Four power transistors in TO-247 cases stand in a row on a circuit board and lose about 6 W each. They need a common sink that stays within 65 K of the air, which flows along the row at about 4 m/s.

Measure from the board's top and the plane of the sink's mounting face. The transistors stand 20 mm apart, each on a 1.5 mm ceramic pad, with its hole 19 mm above the board. M3 x 12 screws press them on; 5 mm of each reaches past the mounting face. Two M3 screws come up through the board, 72 mm apart and 3 mm behind that face, and reach 6 mm above the board. There is room for 20 mm behind the face, 32 mm of height and 90 mm of length. The sink belongs to the 440 V side. We build 100,000 a year.

Air runs along the row, so the fins should too, and that is the direction an extrusion gives for nothing. The sink is 6063-T6 aluminium, sawn to 82 mm, then drilled and tapped.

A 6 mm spine, 29 mm high, takes both sets of screws: 5 mm of thread for the transistors, and the board screws up through its middle, in holes 7.5 mm deep. Six fins, 12 mm long and 1.5 mm thick, stand behind it on a 4.8 mm pitch, with 3.3 mm of air between them. Their faces add up to 6 x 2 x 12 x 82 = 11,800 mm². At about 40 W/m²K, 24 W warms them by some 51 K, to be tested.

The fins are placed so that the transistor holes, 19 mm up, break out midway between two of them. Drill and tap can run right through without touching a fin. Edges are rounded by 0.5 mm for the extrusion die.

The model, in FreeCAD:

```python
"""PFC heat sink."""

import FreeCAD as App
import Part
from FreeCAD import Vector

M3 = 3

SINK_H, SINK_SPINE, SINK_FIN, SINK_FIN_T, SINK_FIN_PITCH, SINK_SCREW_IN, SINK_TAP = 29, 6, 12, 1.5, 4.8, 5, 7.5
FET_PITCH = 20
FET_HOLE_Z = 19
PFC_FETS = 4


def row(count, pitch):
    return [pitch * (k - (count - 1) / 2) for k in range(count)]


def sink_length(fets):
    return fets * FET_PITCH + 2


def sink_screws(fets):
    return [(-SINK_SPINE / 2, y) for y in row(2, sink_length(fets) - 2 * SINK_SCREW_IN)]


def sink_body(fets):
    """The transistors' face lies on x = 0; their screw holes break out between two fins."""
    length = sink_length(fets)
    spine = Part.makeBox(SINK_SPINE, length, SINK_H, Vector(-SINK_SPINE, -length / 2, 0))
    fins = [
        Part.makeBox(
            SINK_FIN,
            length,
            SINK_FIN_T,
            Vector(
                -SINK_SPINE - SINK_FIN,
                -length / 2,
                FET_HOLE_Z + SINK_FIN_PITCH * (k + 0.5) - SINK_FIN_T / 2,
            ),
        )
        for k in range(-4, 2)
    ]
    body = spine.multiFuse(fins).removeSplitter().Solids[0]
    long_edges = [e for e in body.Edges if e.BoundBox.YLength > length / 2]
    return body.makeFillet(0.5, long_edges)


fets = PFC_FETS

fet_holes = [
    Part.makeCylinder(M3 / 2, SINK_SPINE + 1, Vector(0, y, FET_HOLE_Z), Vector(-1, 0, 0))
    for y in row(fets, FET_PITCH)
]
screw_holes = [
    Part.makeCylinder(M3 / 2, SINK_TAP, Vector(x, y, 0))
    for x, y in sink_screws(fets)
]

sink = sink_body(fets).cut(fet_holes + screw_holes)

result = sink
Part.show(result)
```
